A drone's pusher engine hangs on the wall that ends the pod. Sizes: x from the centreline, left positive; y aft of the main axle; z above ground.

What the wall has to do:
- Close the pod ahead of y = 380, where the given skin is 368 mm wide and 1.5 mm thick.
- Hold the engine by four rubber mounts with M6 studs, 18 mm long, on a 70 mm square centred at x = 0, z = 455. A washer and lock nut take 8.6 mm of each stud.
- Take 150 N of thrust towards the pod, 5.5 N m of torque, and 2.5 kg of engine 115 mm behind it at 3 g.
- Tie two 6 mm keels, inner faces at x = ±106, with 30 mm tabs at z = 395 and 450.
- Pass wires in a 25 mm grommet at x = 132, z = 366 and a hose in a 10 mm one at x = −132, z = 375, both for an 8 mm wall.
- Hold an ignition unit by 2.9 mm screws at x = 82, z = 392 and 458.

Twelve a year.

The engine's weight at 3 g is 74 N, and 115 mm of lever makes 8.5 N m. Over the 70 mm between the bolts that is 121 N, shared by two. Such loads don't need metal, so the wall is birch plywood, laser-cut and varnished, and it bonds directly to keels and skin.

At 8 mm it fits the grommets, and the studs still pass wall, washer and nut with 1.4 mm to spare. The four engine holes are 6.6 mm.

Two slots on each side take the keels' tabs, 55 mm apart in height, so that thrust and bending go into the keels and not into the skin. The slots have 0.15 mm for glue. The holes for wires and for fuel lie on opposite sides, as the grommets' places ask. Two 2.2 mm pilots hold the ignition unit.

The model, in OpenSCAD:

```openscad
// Rear firewall, drawn flat: x runs to the left, y up from the chine, which is 406 above ground, and z forward from the aft face at the pod's y = 380.

$fn = 96;

eps = 0.01;
GLUE = 0.15;
HANDS = [1, -1];  // left, right
CHINE = 406;  // height of the chine and of the wing's chord plane
NOSE_Y = -1315;
FRONT_Y = -960;
REAR_Y = 380;
CONE_Y = 580;
POD_WALL = 1.5;
POD_FULLNESS = 2.6;
POD_ROWS = [
    [NOSE_Y, 44, 44, 0, 33, 400, 55, 400],
    [-1305, 72, 72, 0, 46, 300, 66, 320],
    [-1285, 100, 100, 0, 61, 240, 80, 260],
    [-1250, 121, 110, 0, 75, 220, 94, 240],
    [-1200, 131, 110, 0, 87, 220, 108, 230],
    [-1100, 137, 110, 0, 99, 225, 125, 230],
    [FRONT_Y, 143, 110, 0, 103, 230, 138, 225],
    [-750, 164, 85, 0, 105, 205, 151, 215],
    [-550, 189, 60, 0, 105, 195, 157, 210],
    [-440, 211, 48, 0, 105, 200, 156, 210],
    [-360, 240, 45, 0, 105, 215, 156, 210],
    [-280, 275, 45, 0, 105, 232, 156, 210],
    [-180, 290, 50, 0.1, 105, 240, 156, 210],
    [-40, 285, 60, 0.4, 105, 240, 156, 210],
    [100, 244, 70, 0.8, 105, 245, 156, 210],
    [200, 215, 70, 0.8, 105, 250, 154, 210],
    [REAR_Y, 184, 60, 0.6, 103, 250, 148, 205],
    [480, 150, 90, 0.4, 80, 250, 116, 220],
    [CONE_Y, 62, 62, 0.3, 26, 300, 40, 300],
];
WALL_T = 8;
FRAME_T = 6;
KEEL_X = 106;
TAB = 30;
PILOT = 2.2;
REAR_TABS = [395, 450];
STERN_WAY = [132, 366];
FUEL_WAY = [-132, 375];
GROMMET = 25;  // their holes
FUEL_GROMMET = 10;
LEAD_Y = -360;
ROOT_X = 240;
ROOT_FOIL = [460, 14, 0.25];
SURFACE_TAIL = 78;
COVE = 6;  // where the fixed skin ends ahead of the hinge
COVE_HALF = 11.4;  // its half thickness there
REAR_HUB = [0, 600, 455];
MOUNT_PITCH = 70;
MOUNT_R = 3.3;
LUG_OUT = 5;
IGNITION = [56, 36, 22];
IGNITION_AT = [82, 425];  // x and height; it stands on end
TRAIL_Y = LEAD_Y + ROOT_FOIL[0];
CURVE_STEPS = 12;  // facets from one point of a curve to the next

function naca(u) = 0.2969 * sqrt(u) - 0.123 * u - 0.3516 * pow(u, 2) + 0.2843 * pow(u, 3) - 0.1015 * pow(u, 4);

// Height of an aerofoil's upper (1) or lower (-1) face over its chord. All sections are alike at the cove.
function foil_height(section, along, side) =
    let (
        chord = section[0],
        camber = section[1],
        swell = section[2],
        cove = chord - SURFACE_TAIL - COVE,
        rest = max(1 - along / cove, 0),
        half = COVE_HALF * naca(along / chord) / naca(cove / chord) * (1 + swell * rest)
    )
    side * half + camber * 6.75 * along / cove * pow(rest, 2);

// Slopes of a cubic spline at its points from i on; c and d carry the elimination.
function spline_slopes(p, last, i, c, d) =
    i == len(p) - 1 ? [last] :
    let (
        e = 1 / (4 - c),
        f = (3 * (p[i + 1] - p[i - 1]) - d) * e,
        rest = spline_slopes(p, last, i + 1, e, f)
    )
    concat([f - e * rest[0]], rest);

// A smooth line through the points, without its last point.
function curve(p) =
    let (
        n = len(p) - 1,
        first = (-11 * p[0] + 18 * p[1] - 9 * p[2] + 2 * p[3]) / 6,
        last = (11 * p[n] - 18 * p[n - 1] + 9 * p[n - 2] - 2 * p[n - 3]) / 6,
        m = concat([first], spline_slopes(p, last, 1, 0, first))
    )
    [for (i = [0 : n - 1], j = [0 : CURVE_STEPS - 1])
        let (t = j / CURVE_STEPS, u = 1 - t)
        (1 + 2 * t) * u * u * p[i] + t * u * u * m[i]
            + t * t * (3 - 2 * t) * p[i + 1] - t * t * u * m[i + 1]];

function row_rate(k, n) =
    let (i = min(max(k, 0), len(POD_ROWS) - 2))
    (POD_ROWS[i + 1][n] - POD_ROWS[i][n]) / (POD_ROWS[i + 1][0] - POD_ROWS[i][0]);

function row_slope(i, n) =
    let (before = row_rate(i - 1, n), after = row_rate(i, n))
    before * after > 0 ? 2 * before * after / (before + after) : 0;

// The pod's sizes at y, on curves that pass through its rows and never overshoot them.
function pod_row(y) =
    let (
        k = min(max(len([for (row = POD_ROWS) if (row[0] <= y) 1]) - 1, 0), len(POD_ROWS) - 2),
        a = POD_ROWS[k],
        b = POD_ROWS[k + 1],
        h = b[0] - a[0],
        t = (y - a[0]) / h
    )
    [for (n = [1 : 7])
        (1 + 2 * t) * pow(1 - t, 2) * a[n] + t * pow(1 - t, 2) * h * row_slope(k, n)
            + t * t * (3 - 2 * t) * b[n] + t * t * (t - 1) * h * row_slope(k + 1, n)];

// Half width, fall, sharpness, crown height and dome of the pod's upper (1) or lower (-1) half.
function pod_terms(y, side) =
    let (row = pod_row(y), n = side > 0 ? 3 : 5)
    [row[0], row[1], row[2], row[n], row[n + 1]];

function roll(terms, x) =
    let (wide = terms[0], fall = terms[1], sharp = terms[2])
    (sqrt(max(1 - pow(1 - min((wide - x) / fall, 1), 2), 0) + sharp * sharp) - sharp)
        / (sqrt(1 + sharp * sharp) - sharp);

function crown(terms, x) = pow(max(1 - pow(x / terms[4], POD_FULLNESS), 0), 2);

// Height of the shelf. Beside the wing it is as high as the wing's root, so that the two blend.
function pod_shelf(y, side) =
    let (
        root = min(max(y, LEAD_Y + 1), TRAIL_Y),
        terms = pod_terms(root, side),
        dome = crown(terms, ROOT_X)
    )
    (abs(foil_height(ROOT_FOIL, root - LEAD_Y, side)) / roll(terms, ROOT_X) - terms[3] * dome) / (1 - dome);

// A point of the pod's skin: a crown on a shelf that rolls off to the chine.
function pod_point(terms, shelf, turn) =
    let (x = terms[0] * cos(turn))
    [x, roll(terms, abs(x)) * (shelf + (terms[3] - shelf) * crown(terms, abs(x)))];

// Fine points [x, height] from beyond the chine to the middle, inset under the skin, for a frame of that thickness.
function pod_trace(y, side, inset, thick) =
    let (
        here = pod_terms(y, side),
        shelf = pod_shelf(y, side),
        fore = pod_terms(y + 0.5, side),
        fore_shelf = pod_shelf(y + 0.5, side),
        aft = pod_terms(y - 0.5, side),
        aft_shelf = pod_shelf(y - 0.5, side),
        nudge = 0.001 * 180 / PI
    )
    [for (k = [0 : 160])
        let (
            turn = k * 90 / 160,
            step = pod_point(here, shelf, turn + nudge) - pod_point(here, shelf, max(turn - nudge, 0)),
            way = step / norm(step),
            drift = pod_point(fore, fore_shelf, turn) - pod_point(aft, aft_shelf, turn),
            lean = abs(drift[1] * way[0] - drift[0] * way[1]),
            p = pod_point(here, shelf, turn)
                + [-way[1], way[0]] * (inset * sqrt(1 + lean * lean) + lean * thick / 2)
        )
        each (k == 0 ? [p - 60 * way, p] : [[k == 160 ? 0 : p[0], p[1]]])];

// Points [x, z] across one half of the pod from chine to chine, closer where it bends.
function pod_line(y, side, inset, thick, count = 20) =
    let (
        whole = pod_trace(y, side, inset, thick),
        k = max([for (i = [0 : len(whole) - 1]) if (i == 0 || whole[i][1] <= 0) i]),
        a = whole[k],
        b = whole[k + 1],
        trace = concat([a - (b - a) * a[1] / (b[1] - a[1])], [for (i = [k + 1 : len(whole) - 1]) whole[i]]),
        run = [for (i = 0, s = 0; i < len(trace); i = i + 1, s = s + (i < len(trace) ? norm(trace[i] - trace[i - 1]) : 0)) s],
        xs = [for (i = [0 : len(run) - 1]) [run[i], trace[i][0]]],
        zs = [for (i = [0 : len(run) - 1]) [run[i], trace[i][1]]],
        half = [for (n = [0 : count])
            let (s = run[len(run) - 1] * (0.35 * n / count + 0.65 * pow(n / count, 2)))
            [lookup(s, xs), side * lookup(s, zs)]]
    )
    concat(half, [for (i = [count - 1 : -1 : 0]) [-half[i][0], half[i][1]]]);

// One line of a section, brought to the chine at half width wide.
function to_chine(line, wide) = concat(
    [[wide, 0]],
    [for (i = [1 : len(line) - 2]) if (abs(line[i][0]) < wide || abs(line[i][1]) > 1) line[i]],
    [[-wide, 0]]
);

function reversed(p) = [for (i = [len(p) - 1 : -1 : 0]) p[i]];

// The outline of a frame whose middle lies at y, about the chine.
module frame_face(y, thick) {
    inset = POD_WALL + GLUE / 3;
    upper = pod_line(y, 1, inset, thick);
    lower = pod_line(y, -1, inset, thick);
    wide = min(upper[0][0], lower[0][0]);
    polygon(concat(curve(to_chine(upper, wide)), curve(reversed(to_chine(lower, wide)))));
}

module engine_holes(hub) {
    for (x = HANDS, z = HANDS)
        translate([x * MOUNT_PITCH / 2, hub[2] - CHINE + z * MOUNT_PITCH / 2])
            circle(r = MOUNT_R);
}

module keel_tabs(heights) {
    for (hand = HANDS, z = heights)
        translate([hand * (KEEL_X + FRAME_T / 2), z - CHINE])
            square([FRAME_T + GLUE, TAB + GLUE], center = true);
}

// Where the screws of the ignition unit go.
module lug_holes() {
    for (hand = HANDS)
        translate([IGNITION_AT[0], IGNITION_AT[1] - CHINE + hand * (IGNITION[0] / 2 + LUG_OUT)])
            circle(d = PILOT);
}

difference() {
    linear_extrude(WALL_T)
        frame_face(REAR_Y - WALL_T / 2, WALL_T);
    translate([0, 0, -eps])
        linear_extrude(WALL_T + 2 * eps) {
            engine_holes(REAR_HUB);
            keel_tabs(REAR_TABS);
            translate([STERN_WAY[0], STERN_WAY[1] - CHINE])
                circle(d = GROMMET);
            translate([FUEL_WAY[0], FUEL_WAY[1] - CHINE])
                circle(d = FUEL_GROMMET);
            lug_holes();
        }
}
```
